Links of a 0.9 kg walking robot kit meet at this connector, 50,000 of which are needed a year; learners screw and unscrew it often, and it passes up to 0.66 N m from one link to the next. Taking the middle of its flat face as datum, link arms lie against it on four sides, 13 mm out, each with two keys 7.52 mm apart, 2 mm deep and 5.6 mm long that must grip without play, and an M2.6 screw 3 mm above the flat face; the screws thread into a separate nut, a disc 16.5 mm across from 1.4 to 5.8 mm up, with four tabs 5.3 mm wide that reach 11.9 mm out and down to 0.6 mm. The flat face also takes frames with M2 screws on a 20 mm square, and a horn with a 7.1 mm spigot and, on a 12 mm circle, two holes for M2 screws and two 2.1 mm pegs. Or a second connector lies on it, flat face to flat face, with four M2 screws on the same circle.

The keys set the shape: a cross, 26 mm over its ends, with arms 7.6 mm wide. That is 0.08 mm tight between the keys at the flat face, so the torque goes through them and the screw only clamps. Glass-filled nylon is stiff enough for that grip and is moulded cheaply at 50,000 a year.

The body is 6 mm high, with a 1.4 mm deck and a pocket for the nut. Windows in the deck let the nut's tabs reach down below the screws. Ribs 3 mm wide run out to four corner bosses with 1.6 mm pilots for the 20 mm square. A 7.2 mm bore centres the horn, and four 2.2 mm holes take its screws and pegs, or the screws of a second connector.

Side holes would need four slides in the mould. I make them slots, open toward the deck, so that blades on the flat half form them. With sides square to the flat face, or against the wall's faces with their 0.5° of draft, the blades would rub along the other half each time the mould shuts, wear, and let flash through. So each side leans 3°, which widens the slot from 2.8 to 3.1 mm at the flat face, and the blades reach past both faces of the wall to shut on that slope. A screw in its slot and the deck then hold the nut between them.

The part in FreeCAD (millimetres):

```python
"""Joint base."""

import math
import FreeCAD as App
import Part
from FreeCAD import Vector

DRAFT = 0.5
SHUT_OFF = 3  # degrees: lean of the slots' sides, on which the mould's halves shut
PILOT_2 = 1.6
CLEAR_2 = 2.2
CLEAR_26 = 2.8
FACE = 13  # from the middle to the seats of the link arms
HOLE_PITCH = 20
BASE_T, BASE_DECK, BASE_BORE = 6, 1.4, 7.2
SEAT_W, SEAT_WALL, TAB_W, TAB_FROM = 7.6, 1.1, 5.3, 5.1
NUT_R = 8.3
NUT_PLAY = 0.05
CORNERS = [(i * HOLE_PITCH / 2, j * HOLE_PITCH / 2) for i in (-1, 1) for j in (-1, 1)]
HORN_PCD = 12  # the series' horn face: M2 on a 12 mm circle
HORN_OFF = HORN_PCD / 2 * math.cos(math.radians(45))
LUG_HOLES = [(-HORN_OFF, HORN_OFF), (HORN_OFF, HORN_OFF)]
WEB_HOLES = [(-HORN_OFF, -HORN_OFF), (HORN_OFF, -HORN_OFF)]

ORIGIN = Vector(0, 0, 0)
Z_AXIS = Vector(0, 0, 1)


def disc(radius, z0, z1):
    """A round wall from z0 to z1, narrowing by the mould's draft."""
    height = abs(z1 - z0)
    inset = height * math.tan(math.radians(DRAFT))
    return Part.makeCone(radius, radius - inset, height, Vector(0, 0, z0), Vector(0, 0, z1 - z0))


def block(length, width, z0, z1, angle=0):
    """A centred rectangular wall from z0 to z1, narrowing by the mould's draft."""
    inset = abs(z1 - z0) * math.tan(math.radians(DRAFT))
    wires = []
    for x, y, z in ((length / 2, width / 2, z0), (length / 2 - inset, width / 2 - inset, z1)):
        wires.append(Part.makePolygon([Vector(-x, -y, z), Vector(x, -y, z), Vector(x, y, z), Vector(-x, y, z), Vector(-x, -y, z)]))
    return Part.makeLoft(wires, True, True).rotated(ORIGIN, Z_AXIS, angle)


def bore(points, d, z0, z1):
    return [Part.makeCylinder(d / 2, z1 - z0, Vector(x, y, z0)) for x, y in points]


def lead_in(d, z, way, size=0.3):
    """A chamfer at the mouth of the middle bore that runs from z along way (1 up, -1 down)."""
    return Part.makeCone(d / 2 + size, d / 2 - 0.1, size + 0.1, Vector(0, 0, z), Vector(0, 0, way))


def polar(radius, degrees):
    return radius * math.cos(math.radians(degrees)), radius * math.sin(math.radians(degrees))


def quarter_turns(shape):
    return [shape.rotated(ORIGIN, Z_AXIS, angle) for angle in (0, 90, 180, 270)]


def seat_slots():
    """The screw slots in the base's four seats. They open toward the deck, so that screw and deck hold the nut between them."""
    inner, level = FACE - SEAT_WALL - 0.4, BASE_T / 2  # like the mould's blades, the slot reaches past both faces of the wall
    half, rise = polar(CLEAR_26 / 2, SHUT_OFF)  # where the leaning sides run into the round
    foot = half + (level + rise) * math.tan(math.radians(SHUT_OFF))
    a, b = Vector(inner, -foot, 0), Vector(inner, foot, 0)
    c, d = Vector(inner, half, level + rise), Vector(inner, -half, level + rise)
    top = Part.Arc(c, Vector(inner, 0, level + CLEAR_26 / 2), d).toShape()
    profile = Part.Wire([Part.makeLine(a, b), Part.makeLine(b, c), top, Part.makeLine(d, a)])
    return quarter_turns(Part.Face(profile).extrude(Vector(2, 0, 0)))


window = FACE - SEAT_WALL - TAB_FROM

outline = [
    block(2 * FACE, SEAT_W, 0, BASE_T),
    block(SEAT_W, 2 * FACE, 0, BASE_T),
]
for angle in (45, -45):
    outline.append(block(HOLE_PITCH * math.sqrt(2), 3, 0, BASE_T, angle))
# each corner's seam points to the middle, inside the diagonal web
corner = disc((2 * FACE - HOLE_PITCH - 0.02) / 2, 0, BASE_T)
corner.translate(Vector(-HOLE_PITCH / math.sqrt(2), 0, 0))
for angle in (45, 135, 225, 315):
    outline.append(corner.rotated(ORIGIN, Z_AXIS, angle))
base = disc(NUT_R + 1.4, 0, BASE_T).multiFuse(outline).removeSplitter()

arms = [
    block(2 * (FACE - SEAT_WALL + NUT_PLAY), TAB_W + 2 * NUT_PLAY + 0.1, BASE_T, BASE_DECK, angle)
    for angle in (0, 90)
]
pocket = disc(NUT_R + NUT_PLAY, BASE_T, BASE_DECK).multiFuse(arms).removeSplitter()
base = base.cut(pocket)
base = base.cut(lead_in(2 * (NUT_R + NUT_PLAY), BASE_T, -1))

tab_w = TAB_W + 2 * NUT_PLAY
windows = quarter_turns(Part.makeBox(window + 0.1, tab_w, BASE_DECK, Vector(TAB_FROM - 0.1, -tab_w / 2, 0)))
base = base.cut(windows)

holes = bore([(0, 0)], BASE_BORE, 0, BASE_DECK)
holes.append(lead_in(BASE_BORE, 0, 1))
holes += bore(LUG_HOLES + WEB_HOLES, CLEAR_2, 0, BASE_DECK)
holes += bore(CORNERS, PILOT_2, 0, BASE_T)
base = base.cut(holes)
base = base.cut(seat_slots())

result = base.removeSplitter()
Part.show(result)
```
